In a pod for 25 wafers of 300 mm, this part touches the wafers on one side and drains their charge. Datum: wafers' axis; x toward the door, y toward this side, z from the door's mid-height.

- Wafer undersides lie at z = -122.5 to 117.5, pitch 10. Support each near x = 58 and -58, outside y = 131.
- Stop each wafer at x = -73, 0.75 mm clear of its edge at set-down.
- The rest hides in a polycarbonate side wall, 5.3 mm thick, moulded at about 300 °C. Its outer face is near y = 157 from x = 0 forward; behind that it follows the wafers' edge in to about y = 137 at x = -78, and is near y = 134 at x = -104.
- Earthing jaws 2.09 mm apart grip at x = 67, z = 120.9, from y = 177.5 outward.
- A slot in the base, 3.7 (x) by 2.6 (y), at x = -5.5, y = 153.2, z = -144, takes the charge.
- Each wafer weighs 1.3 N and is pressed rearward with up to 2 N.
- Traces of HF; washing at 60 °C.
- 30,000 a year, plus as many mirrored.

The contacts must conduct, resist wear and acid, and survive a 300 °C melt. Carbon-filled PEEK does, since it melts at about 340 °C. It is dear, so the part is an injection-moulded net, not a plate.

Twenty-six strips, 3.8 wide and 1.6 thick, lie 2.7 mm below the wall's outer face, which leaves 1.0 mm of wall inside them. An 11 mm rear spine joins them all, so every wafer has a path to earth.

Each contact is about 2.6 mm wide under the wafer's edge and its top falls 0.7° inward, so a wafer rests only near its edge. The stops stand at radius 150.75; their upper half leans back to 152.2 as a lead-in for a wafer set down off centre.

The top tab tapers to about 2.14 mm where the 2.09 mm jaws pinch it. The lead curves down to the base, and its 3.8 mm width is pinched in the 3.7 mm slot.

CAD program (CadQuery, mm):

```python
"""Right veins."""

from math import cos, radians, sin, tan
import cadquery as cq

DRAFT = 1
DOOR_Z = 166.5
WAFER_R = 150
SLOTS = 25
PITCH = 10
FIRST_WAFER = 44
SLOT_R = 151.5
SHELF_TIP = 132
CONTACT_X, CONTACT_W, CONTACT_T, CONTACT_RISE, SHELF_DRAFT = 58, 3, 3.6, 1.6, 0.7
STOP_X, STOP_Y, STOP_H, STOP_PLAY = -73, 140, 7.5, 0.75    # rear stops, and their radial room round a wafer as it is set down
WAFERS = [FIRST_WAFER - DOOR_Z + k * PITCH for k in range(SLOTS)]
LEVELS = [z - CONTACT_RISE for z in WAFERS]
FACE = 166
DOOR_W = 365
DOOR_H = 307
TAPER = 1.5
SIDE_WALL, COVER = 5.3, 2.7    # a side wall is two shots thick: an inner plate moulded round this part, and a cover moulded over both
REAR = -171
SIDE, BULGE, BULGE_RUN, REAR_SIDE = SLOT_R + SIDE_WALL, 25, 13, 126
VEIN_W, VEIN_T, VEIN_X = 3.8, 1.6, (-104, 73)
STRIPS = LEVELS + [LEVELS[-1] + PITCH]
SPINES, SPINE_RUNS = ((-76, 11), (67, 2.8)), (4, 4, 5, 5, 4, 4)    # x and width; the strips that each length of the front spine ties
LOOPS, LOOP_REACH, LOOP_H, LOOP_W = (-112, -72, -22, 18, 68, 108), (25, 17), 22, 2.4
TAB_Z, TAB_Y, TAB_W, TAB_T, TAB_BOW = 120.9, 179, 5, 2.6, [(59, STRIPS[-2]), (55, 121.5), (44, 123), (41, STRIPS[-1])]
LEAD_X, LEAD_Z, LEAD_FOOT = -5.5, -129.5, -146
LEAD = [(SPINES[1][0] + 1, STRIPS[0] - 1), (58, LEAD_Z), (4, LEAD_Z), (LEAD_X, -136), (LEAD_X, LEAD_FOOT)]


def slope(angle):
    return tan(radians(angle))


def both_sides(corners):
    """Corners of a half outline, followed by their mirror images in the first axis."""
    return corners + [(c[0], -c[1], *c[2:]) for c in corners[::-1]]


def band(points, width, radius):
    """A strip of that width along a course (x, z) with rounded bends, extruded towards +y."""
    course = cq.Wire.makePolygon([cq.Vector(x, 0, z) for x, z in points]).fillet(radius)
    return cq.Workplane("XZ").newObject(course.offset2D(width / 2)).toPending().extrude(-DOOR_W)


def side(x):
    return SIDE / cos(radians(TAPER)) + x * slope(TAPER)


def shell_plan():
    """The side walls follow the wafer's edge from its middle to the rear stops."""
    knee, bulge = -SIDE * slope((BULGE - TAPER) / 2) - SIDE * sin(radians(TAPER)), radians(BULGE)
    hollow = (-SIDE * sin(bulge) - BULGE_RUN * cos(bulge), SIDE * cos(bulge) - BULGE_RUN * sin(bulge), 15)
    corners = both_sides([(FACE + 40, side(FACE + 40)), (knee, side(knee), SIDE), hollow, (REAR - 10, REAR_SIDE)])
    plan = cq.Face.makeFromWires(cq.Wire.makePolygon([cq.Vector(c[0], c[1], 0) for c in corners], close=True))
    for x, y, radius in (c for c in corners if len(c) == 3):
        corner = min(plan.Vertices(), key=lambda v: (v.Center() - cq.Vector(x, y, 0)).Length)
        plan = plan.fillet2D(radius, [corner])
    return plan.outerWire()


def within(depth):
    """All that lies more than depth inside the outer faces of the side walls."""
    return (
        cq.Workplane("XY")
        .newObject(shell_plan().offset2D(-depth, "intersection"))
        .toPending()
        .extrude(DOOR_H, both=True)
    )


def vein_contacts():
    """One level's two wafer contacts and its rear stop, at z = 0. The stop's upper half is a lead-in that dies into the wall."""
    root, face = SLOT_R + 5, WAFER_R + STOP_PLAY
    room = (
        cq.Workplane("XZ")
        .polyline([(0, -1), (face, -1), (face, STOP_H / 2), (SLOT_R + 0.7, STOP_H), (0, STOP_H)])
        .close()
        .revolve(360, (0, 0, 0), (0, 1, 0))
    )
    stop = (
        cq.Workplane("XZ", origin=(0, STOP_Y, 0))
        .moveTo(STOP_X, STOP_H / 2)
        .rect(CONTACT_W + 0.4, STOP_H)
        .extrude(STOP_Y - SHELF_TIP + 3, taper=DRAFT)
        .cut(room)
    )
    contacts = (
        cq.Workplane("XZ", origin=(0, root, 0))
        .pushPoints([(-CONTACT_X, 0), (CONTACT_X, 0)])
        .rect(CONTACT_W, CONTACT_T)
        .extrude(root - SHELF_TIP + 0.3, taper=SHELF_DRAFT)
    )
    return stop.union(contacts).intersect(within(COVER + VEIN_T / 3))


def vein_tab():
    """The top tab, which stands out through the side wall; the earthing jaws pinch it."""
    x, half = SPINES[1][0], TAB_W / 2
    root = side(x) - COVER - VEIN_T / 3
    tip = TAB_T / 2 - (TAB_Y - root) * slope(0.6)
    wedge = (
        cq.Workplane("YZ")
        .polyline([(root, TAB_Z - TAB_T / 2), (TAB_Y, TAB_Z - tip), (TAB_Y, TAB_Z + tip), (root, TAB_Z + TAB_T / 2)])
        .close()
        .extrude(2 * x)
    )
    return (
        cq.Workplane("XY", origin=(0, 0, TAB_Z))
        .polyline([(x - half - 0.4, root), (x - half, TAB_Y), (x + half, TAB_Y), (x + half + 0.4, root)])
        .close()
        .extrude(TAB_T / 2, both=True)
        .edges("|Z")
        .edges(">Y")
        .fillet(1)
        .intersect(wedge)
    )


def make_veins():
    """The conductive network in the +y side wall: a strip for each wafer and one above them, two spines and their loops."""
    (rear, rear_w), (front, front_w) = SPINES
    net = (
        cq.Workplane("XZ")
        .pushPoints([(sum(VEIN_X) / 2, z) for z in STRIPS])
        .rect(VEIN_X[1] - VEIN_X[0], VEIN_W)
        .extrude(-DOOR_W)
    )
    spine = (
        cq.Workplane("XZ")
        .moveTo(rear, STRIPS[0] + SLOTS * PITCH / 2)
        .rect(rear_w, SLOTS * PITCH + VEIN_W)
        .extrude(-DOOR_W)
    )
    net = net.union(spine)

    # The front spine is broken between its loops
    lengths = cq.Workplane("XZ")
    for k, run in enumerate(SPINE_RUNS):
        height = (run - 1 / 3) * PITCH
        foot = STRIPS[sum(SPINE_RUNS[:k])] - PITCH / 3
        lengths = lengths.moveTo(front, foot + height / 2).rect(front_w, height)
    net = net.union(lengths.extrude(-DOOR_W))

    loops = cq.Workplane("XZ")
    outer, inner = LOOP_H / 2, LOOP_H / 2 - LOOP_W
    for (x, _), reach in zip(SPINES, LOOP_REACH):
        bend = x + reach - outer
        for z in LOOPS:
            loops = (
                loops.moveTo(x, z - outer)
                .lineTo(bend, z - outer)
                .threePointArc((bend + outer, z), (bend, z + outer))
                .lineTo(x, z + outer)
                .lineTo(x, z + inner)
                .lineTo(bend, z + inner)
                .threePointArc((bend + inner, z), (bend, z - inner))
                .lineTo(x, z - inner)
                .close()
            )
    net = net.union(loops.extrude(-DOOR_W))

    tab_foot = cq.Workplane("XZ").moveTo(front, TAB_Z).rect(TAB_W + 2, PITCH).extrude(-DOOR_W)
    net = net.union(band(TAB_BOW, LOOP_W, 4)).union(tab_foot)
    net = net.intersect(cq.Workplane("XY").box(2 * DOOR_W, 2 * DOOR_W + 2, 2 * STRIPS[-1] + VEIN_W))

    # The earth lead runs back from the foot of the front spine, and curves down out of the wall into the base's slot
    net = net.union(band(LEAD, VEIN_W, 8))

    veins = net.intersect(within(COVER)).cut(within(COVER + VEIN_T))
    contacts = vein_contacts().val()
    reliefs = cq.Workplane("XY").newObject([contacts.translate(cq.Vector(0, 0, z)) for z in LEVELS])
    return veins.union(reliefs).union(vein_tab())


result = make_veins()
```
